- Keeps dust and fingers off the encoder board at the end of a small motor.
- Datum: the motor cap's end face, 28 mm square, and the motor axis. The cover may not stand beyond that square, as the motor is slid sideways close to another part, which lies opposite the lead.
- Board: 24 × 18 mm with 2 mm corners, outer face at 6.5 mm; two screw heads reach 8.1 mm.
- On the cap's face: a round rim, 24.4 mm across and 1.2 mm high, and on one side an ear 5 mm high, its face 12.25 mm from the axis. The ear takes two M2 screws, 10 mm apart and 2.7 mm above the datum. Each corner of the face has a notch, 5 mm square, 2.6 mm deep and open to the outside, with a 4.5 mm screw head sunk in it.
- Lead: 4.3 mm grommet, centred at 4.7 mm, a quarter turn clockwise from the ear as seen from outside. A tongue on the grommet reaches down to the datum, where it is 4.5 mm wide. It is plugged in before the cover goes on.
- The cap may reach about 80 °C.
- 5,000 a year.

This is a thin cup with a side opening, needed 5,000 times a year, so it is injection moulded. PBT with 30% glass stays stiff at 80 °C.

The outside is 27 mm square at the mouth and 11 mm deep, inside the cap's outline. With 1.2 mm walls the room is 24.6 mm wide at the mouth. At 1 degree of draft it still clears the board by about 0.2 mm a side, and the floor clears the screw heads by 1.7 mm.

As the lead is already plugged in, its opening is a slot from the rim, 4.5 mm wide there, 4.3 mm higher up and rounded at the top. The cover slides down over the grommet and its tongue, which fill it. The core forms the slot in the direction of draw.

Two 2.2 mm holes face the ear, so the screws pull the wall against it. They are the only features that need a slide in the mould. The screws' heads, 1.6 mm high, stand 1.1 mm beyond the cap's square, but on the ear's side, clear of the part that the motor is slid close to.

The wall crosses the cap's corner notches, and beside the screw heads there, gaps of about 0.4 mm stay open. The cover keeps out fingers, but dust gets in through these gaps, so as drawn it misses that need. Once the cap's screws are tight, and before the cover goes on, each notch must be filled with neutral-cure silicone paste, over the screw head and flush with the cap's face.

The model, in build123d:

```python
"""Encoder cover."""

import math
from collections import namedtuple
from build123d import *

DRAFT_MOULD = 1  # mouldings
CLEAR = {2: 2.2, 2.5: 2.7, 4: 4.5}
BODY_L = 389.5
BOX_BOSS_L = 6.5
FRAME = 28
HOUSING_L, DRIVE_CAP_L, STACK_L, TAIL_CAP_L, HOOD_L = 42, 9, 30, 14.5, 11
MOTOR_FACE_Y = BODY_L + BOX_BOSS_L
HOUSING_Y = MOTOR_FACE_Y - HOUSING_L
DRIVE_CAP_Y = HOUSING_Y - DRIVE_CAP_L
STACK_Y = DRIVE_CAP_Y - STACK_L
HOOD_Y = STACK_Y - TAIL_CAP_L
HOOD_W, HOOD_R = 27, 1.5
HOOD_WALL, HOOD_INSIDE_R, HOOD_SCREW_Y, HOOD_SCREW_Z = 1.2, 0.8, 5, 2.7  # two screws on the ear's side, at -X
Lead = namedtuple("Lead", "y root wall d rise bend run sleeve plug cores core_d")  # root: its face, from the motor's axis
ENCODER_LEAD = Lead(295.8, 13.4, 1.3, 4.3, 10.2, 5, 48, 8, 14, [(u, v) for u in (-0.75, 0, 0.75) for v in (-0.4, 0.4)], 0.7)
Slot = namedtuple("Slot", "long draft")
ENCODER_SLOT = Slot(HOOD_Y - ENCODER_LEAD.y, DRAFT_MOULD)
TOP = (Align.CENTER, Align.CENTER, Align.MAX)
CUT = Mode.SUBTRACT


def slope(degrees):
    return math.tan(math.radians(degrees))


HOOD_SCREWS = (-HOOD_SCREW_Y, HOOD_SCREW_Y)


def on_side(origin, out):
    return Locations(Plane(origin, z_dir=out))


def drilled(d, deep):
    Cylinder(d / 2, deep, align=TOP, mode=CUT)


def slot_outline(lead, slot):
    """The open slot that takes a lead's grommet: round at the origin, its mouth toward -Y."""
    r = lead.d / 2
    mouth = r + slot.long * slope(slot.draft)
    with BuildSketch() as outline:
        with BuildLine():
            Polyline((-r, 0), (-mouth, -slot.long), (mouth, -slot.long), (r, 0))
            ThreePointArc((r, 0), (0, r), (-r, 0))
        make_face()
    return outline.sketch


def lead_slot(lead, slot, out, deep):
    """That slot in the wall of the motor's case that looks along out, open at z = 0."""
    wall = Plane(Vector(out) * FRAME / 2 + Vector(0, 0, slot.long), x_dir=Vector(0, 0, 1).cross(Vector(out)), z_dir=out)
    return Solid.extrude((wall * slot_outline(lead, slot)).face(), Vector(out) * -deep)


def drafted(sketch, z0, z1, draft, mode=Mode.ADD):
    """The sketch at z0, narrowing toward z1."""
    for face in sketch.faces():
        face = Pos(0, 0, z0) * face
        face = face if face.normal_at().Z * (z1 - z0) > 0 else -face
        extrude(face, abs(z1 - z0), taper=draft, mode=mode)


def hood_room():
    """The inside of the encoder's cover."""
    with BuildSketch() as mouth:
        RectangleRounded(HOOD_W - 2 * HOOD_WALL, HOOD_W - 2 * HOOD_WALL, HOOD_INSIDE_R + 0.3)
    with BuildPart() as room:
        drafted(mouth.sketch, 0, HOOD_L - HOOD_WALL, DRAFT_MOULD)
        fillet(edges().group_by(Axis.Z)[-1], HOOD_INSIDE_R)
    return room.part


def hood_outside():
    with BuildSketch() as rim:
        RectangleRounded(HOOD_W, HOOD_W, HOOD_R + 0.3)
    with BuildPart() as hood:
        drafted(rim.sketch, 0, HOOD_L, DRAFT_MOULD)
        fillet(edges().group_by(Axis.Z)[-1], HOOD_R)
    return hood.part


def hood_slot():
    """The cover slides over the plugged-in lead, whose grommet fills this slot."""
    return lead_slot(ENCODER_LEAD, ENCODER_SLOT, (0, 1, 0), (FRAME - HOOD_W) / 2 + 2 * HOOD_WALL)


with BuildPart() as hood:
    add(hood_outside())
    add(hood_room(), mode=CUT)
    add(hood_slot(), mode=CUT)
    for y in HOOD_SCREWS:
        with on_side((-HOOD_W / 2, y, HOOD_SCREW_Z), (-1, 0, 0)):
            drilled(CLEAR[2], 2 * HOOD_WALL)

result = hood.part
```
